- One terminal of a 2 A signal circuit that is closed while a sealed contactor is at rest. It takes a hand-soldered 0.5 mm² wire outside and holds a fixed contact inside.
- Datum: the slot's centre on the base's inner face. X runs along the slot, Z outwards.
- Slot: 2.7 mm in X, 0.71 mm in Y. The base is solid to Z 3.7; above that, a well of 3.8 x 2 mm is filled with compound to Z 5.5.
- Contact: a silver rivet, 2 mm head and 0.9 mm shank, which fills a 1 mm hole once it is set. Its seat faces +X at X −6.05, Y −2.2, Z −4.
- A moving bridge presses the contact toward −X with 0.8 N.
- Another circuit's bridge moves between the slot and the contact, its top edge at Z −2.3. Below the contact, earthed metal starts at Z −6.4.
- A round boss of the base, 6.4 mm in diameter, stands on the inner face at X −9.5, Y −5.2 and reaches down to that metal.
- Insulation test: 500 V to the other circuit and to the earthed metal.
- Make 20,000 a year.

The contact sits 6 mm to one side of the slot, with another live circuit in between. The tag therefore runs along the base before it turns down. It is 0.61 mm brass, cut and bent in a progressive die and silvered.

The arm is 1.3 mm high and lies against the inner face, which leaves 1.0 mm over the other circuit's bridge. Its section is 0.79 mm², or 2.5 A/mm² at 2 A. The contact force bends it by 0.8 x 2.2/0.081 = 22 MPa sideways and 0.8 x 3.35/0.172 = 16 MPa edgewise, so the contact stays in place.

A flag 2.4 mm wide hangs from the arm and ends 1.2 mm above the earthed metal. Its outer edge clears the base's boss by 0.17 mm.

Ears below the base and barbs in the well hold the stem. The compound covers the barb notches.

The eye is 1.6 x 3 mm. A sideways force of 12 N there gives 12 x 4.5/0.161 = 335 MPa at the deck, about yield, so the wire needs support during soldering.

CAD program (FreeCAD, mm):

```python
"""Front break tag."""

import FreeCAD as App
import Part
from FreeCAD import Vector

CAN_H = 43.3
RIM_GAP = 0.2
SPIGOT_H = 1.5
FLANGE_H = 2
DECK_H = 2
TAG_WELL_H = 1.8
BASE_Z = CAN_H + RIM_GAP - SPIGOT_H
FACE_H = SPIGOT_H + FLANGE_H
TAG_WELL_Z = FACE_H + DECK_H - TAG_WELL_H
POLE_X = -9
POLE_PITCH = 11.5
MAIN_T = 1.21
KEY_OUT = 0.7
KEY_H = 1.3
BARB_OUT, BARB_H = 0.35, 0.7  # staked out of a lug's edges once it is home
AUX_X, AUX_PITCH, AUX_T, AUX_W, AUX_TOP, AUX_TOP_R = -17.5, 6.6, 0.61, 2.6, 12, 1.2
SMALL_EYE, LARGE_EYE = (1, 2.5, 9), (1.6, 3, 10)  # width, length, height
POLES = [POLE_X + i * POLE_PITCH for i in range(3)]
AUX_Y = [(i - 1.5) * AUX_PITCH for i in range(4)]
CONTACT_SPRING = (0.5, 3.4, 3, 4.25, 4)  # 2.8 N on each closed contact
AUX_SPRING = (0.25, 2.1, 4, 3.8, 2.6)  # 0.8 N on each closed contact
CONTACT_Z = 38
GAP = 1.5
TIP_H = 0.6
BRIDGE_T = 1.52
CONTACT_DROP = BASE_Z - CONTACT_Z
BRIDGE_BACK = MAIN_T / 2 + 2 * TIP_H + GAP + BRIDGE_T  # from a lug's middle to the back of its bridge
WINDOWS = [x - BRIDGE_BACK - CONTACT_SPRING[4] for x in POLES]  # the rear wall of each in the carrier
AUX_GAP, AUX_ROW_Y, AUX_WALL = 1.4, 5.5, 1.1
AUX_TIP_H = 0.4
AUX_SHANK_D = 1
FLAG_W, FLAG_R, AUX_BEND_R, NECK_W = 2.4, 0.5, 0.6, 1.8
MAKE_X = WINDOWS[0] - AUX_WALL  # the face of each bridge
BREAK_X = MAKE_X - 2 * AUX_T - AUX_SPRING[4]
MAKE_FLAG = (MAKE_X + 2 * AUX_TIP_H + AUX_GAP + AUX_T / 2 - AUX_X, AUX_Y[3] - AUX_ROW_Y, CONTACT_DROP - FLAG_W / 2, FLAG_W)
BREAK_FLAG = (BREAK_X - 2 * AUX_TIP_H - AUX_T / 2 - AUX_X, AUX_ROW_Y - AUX_Y[2], 0, KEY_H)
TAGS = [(SMALL_EYE, 1, MAKE_FLAG), (LARGE_EYE, -1, BREAK_FLAG), (SMALL_EYE, 1, BREAK_FLAG), (LARGE_EYE, -1, MAKE_FLAG)]


def flag_line(x, reach, side):
    return [Vector(-AUX_W / 2, 0, 0), Vector(x, 0, 0), Vector(x, side * reach, 0)]


def bent(line, t, r):
    """Section of sheet t thick along its middle line, with a square bend of inside radius r."""
    start, corner, end = line
    u = (corner - start).normalize()
    v = (end - corner).normalize()
    h = t / 2
    centre = corner + (v - u) * (r + h)
    diagonal = (u - v).normalize()
    p = [
        start - v * h,
        centre - v * (r + t),
        centre + u * (r + t),
        end + u * h,
        end - u * h,
        centre + u * r,
        centre - v * r,
        start + v * h,
    ]
    edges = [
        Part.LineSegment(p[0], p[1]).toShape(),
        Part.Arc(p[1], centre + diagonal * (r + t), p[2]).toShape(),
        Part.LineSegment(p[2], p[3]).toShape(),
        Part.LineSegment(p[3], p[4]).toShape(),
        Part.LineSegment(p[4], p[5]).toShape(),
        Part.Arc(p[5], centre + diagonal * r, p[6]).toShape(),
        Part.LineSegment(p[6], p[7]).toShape(),
        Part.LineSegment(p[7], p[0]).toShape(),
    ]
    return Part.Face(Part.Wire(edges))


def wedges(out, foot, t, w):
    """A triangle on each edge of a terminal, through its thickness."""
    solids = []
    for side in (1, -1):
        a = Vector(side * w / 2, -t / 2, foot)
        b = Vector(side * (w / 2 + out), -t / 2, foot)
        c = Vector(side * w / 2, -t / 2, foot + BARB_H)
        solids.append(Part.Face(Part.makePolygon([a, b, c, a])).extrude(Vector(0, t, 0)))
    return solids


def staked(blank, t, w, z):
    """A barb is split from each edge of a terminal and laid on the base at height z."""
    terminal = blank.multiFuse(wedges(BARB_OUT, z, t, w)).removeSplitter()
    return terminal.cut(wedges(-BARB_OUT, z + BARB_H, t, w)).removeSplitter()


def slot(width, length, z, t):
    """An upright slot through a sheet t thick, centred at height z."""
    r = width / 2
    y = -t / 2
    low, high = z - length / 2 + r, z + length / 2 - r
    edges = [
        Part.LineSegment(Vector(r, y, low), Vector(r, y, high)).toShape(),
        Part.Arc(Vector(r, y, high), Vector(0, y, high + r), Vector(-r, y, high)).toShape(),
        Part.LineSegment(Vector(-r, y, high), Vector(-r, y, low)).toShape(),
        Part.Arc(Vector(-r, y, low), Vector(0, y, low - r), Vector(r, y, low)).toShape(),
    ]
    return Part.Face(Part.Wire(edges)).extrude(Vector(0, t, 0))


def tag_blank(eye, side, flag):
    """An auxiliary solder tag; inside, a flag is bent to one side and carries a fixed contact."""
    (eye_w, eye_l, eye_z), (x, reach, drop, bend_h) = eye, flag

    stem = Part.makeBox(AUX_W, AUX_T, AUX_TOP, Vector(-AUX_W / 2, -AUX_T / 2, 0))
    top_corners = [
        e for e in stem.Edges
        if e.CenterOfMass.z > AUX_TOP - 0.01 and abs(e.CenterOfMass.x) > AUX_W / 2 - 0.01
    ]
    stem = stem.makeFillet(AUX_TOP_R, top_corners)
    stem = stem.cut(slot(eye_w, eye_l, eye_z, AUX_T))

    key_x = -AUX_W / 2 - KEY_OUT
    key = Part.makeBox(AUX_W + 2 * KEY_OUT, AUX_T, KEY_H, Vector(key_x, -AUX_T / 2, -KEY_H))
    neck = Part.makeBox(NECK_W, AUX_T, drop + bend_h, Vector(key_x, -AUX_T / 2, -drop - bend_h))

    arm = bent(flag_line(x, reach, side), AUX_T, AUX_BEND_R)
    arm = arm.translated(Vector(0, 0, -drop - bend_h)).extrude(Vector(0, 0, bend_h))

    flag_h = CONTACT_DROP + FLAG_W / 2 - drop
    plate = Part.makeBox(AUX_T, FLAG_W, flag_h, Vector(x - AUX_T / 2, side * reach - FLAG_W / 2, -drop - flag_h))
    plate = plate.makeFillet(FLAG_R, [e for e in plate.Edges if e.BoundBox.XLength > AUX_T / 2])

    tag = stem.multiFuse([key, neck, arm, plate]).removeSplitter()
    hole = Part.makeCylinder(
        AUX_SHANK_D / 2, AUX_T, Vector(x - AUX_T / 2, side * reach, -CONTACT_DROP), Vector(1, 0, 0)
    )
    return tag.cut(hole)


number = 1

result = staked(tag_blank(*TAGS[number]), AUX_T, AUX_W, TAG_WELL_Z)
Part.show(result)
```
